Please design the collar that fixes a vertical air well to the floor of a drone's engine bay. The well is a thin stainless tube, 106 mm outside, that drops through a 107 mm hole in the floor: 0.4 mm stainless sheet on a 3 mm aluminium deck.

Taking the well's axis as datum, the floor has four 4.2 mm holes at (±64, ±20) mm. A firewall stands 59 mm from the axis in the y direction.

The collar carries only the well's own weight, the engine's shaking and, on one well, the lower end of the engine's 190 g intake hose. One of the wells surrounds the exhaust, so expect heat, and fuel or oil on the floor. Each aircraft has three such wells, which makes 72 collars a year.

Heat and the stainless tube settle the material: 304 sheet welds to the well and won't burn or melt. The load is tiny, so 0.8 mm is enough, and the piece is a flat laser cutting with no fold.

Its hole is 106.1 mm. The tube slides in with hardly a gap, which a weld between such thin parts needs.

The firewall allows 59 mm on one side, so I make the collar 116 mm wide and let it grow the other way, to 150 mm. All four rivets sit in those longer ends, where about 12 mm of metal remains between rivet hole and tube. Along the narrow sides a rim of 5 mm is left, enough to cover the gap round the tube. Laid dry, it wouldn't seal that gap: no rivet presses the rim down there, and spilt fuel would creep under it and through the floor, beside the hot exhaust. So the collar is first welded to the tube all round, on its upper side, where the bead doesn't hold it off the floor. Then it is riveted down in a full bed of fire sealant, of a kind that withstands fuel and oil. Even along the narrow sides this bed is 4.5 mm wide, from the edge of the floor's hole to the collar's own. Corners of 40 mm radius follow the round shape and save a little weight.

The part in build123d (millimetres):

```python
"""Well flange. Welded to its well all round, on top, then riveted down in a full bed of fire sealant."""

import math
from build123d import *

RIVET_HOLE = 4.2
WELL_D = 106
WELL_FLANGE = (150, 116, 40)
WELL_FLANGE_T = 0.8
WELL_RIVETS = (64, 20)


def sin(a):
    return math.sin(math.radians(a))


def tan(a):
    return math.tan(math.radians(a))


def four(x, y):
    return [(x, y), (-x, y), (-x, -y), (x, -y)]


def outline(corners):
    """A face through corners (x, y) or (x, y, radius)."""
    spots, ends = [Vector(*c[:2]) for c in corners], []
    for k, (p, corner) in enumerate(zip(spots, corners)):
        back, on = (spots[k - 1] - p).normalized(), (spots[(k + 1) % len(spots)] - p).normalized()
        r, half = corner[2] if len(corner) > 2 else 0, back.get_angle(on) / 2
        ends.append((p + back * (r / tan(half)), p + (back + on).normalized() * (r / sin(half) - r), p + on * (r / tan(half))) if r else (p, p, p))
    edges = []
    for (a, middle, b), after in zip(ends, ends[1:] + ends[:1]):
        edges += [Edge.make_three_point_arc(a, middle, b)] if (a - b).length > 1e-6 else []
        edges += [Edge.make_line(b, after[0])] if (b - after[0]).length > 1e-6 else []
    face = Face(Wire(edges))
    return face if face.normal_at().Z > 0 else -face


def oblong(x0, x1, y0, y1, r=0):
    return outline([(x0, y0, r), (x1, y0, r), (x1, y1, r), (x0, y1, r)])


def window(x, y, w, h, r=25):
    return oblong(x - w / 2, x + w / 2, y - h / 2, y + h / 2, r)


def plate(face, t, holes=(), windows=()):
    """A flat piece on z = 0, with holes (x, y, diameter) and windows."""
    with BuildPart() as piece:
        with BuildSketch():
            add(face)
            for window in windows:
                add(window, mode=Mode.SUBTRACT)
            for d in sorted({h[2] for h in holes}):
                with Locations(*[h[:2] for h in holes if h[2] == d]):
                    Circle(d / 2, mode=Mode.SUBTRACT)
        extrude(amount=t)
    return piece.part


def sized(spots, d):
    return [(x, y, d) for x, y in spots]


result = plate(window(0, 0, *WELL_FLANGE), WELL_FLANGE_T, [(0, 0, WELL_D + 0.1)] + sized(four(*WELL_RIVETS), RIVET_HOLE))
```
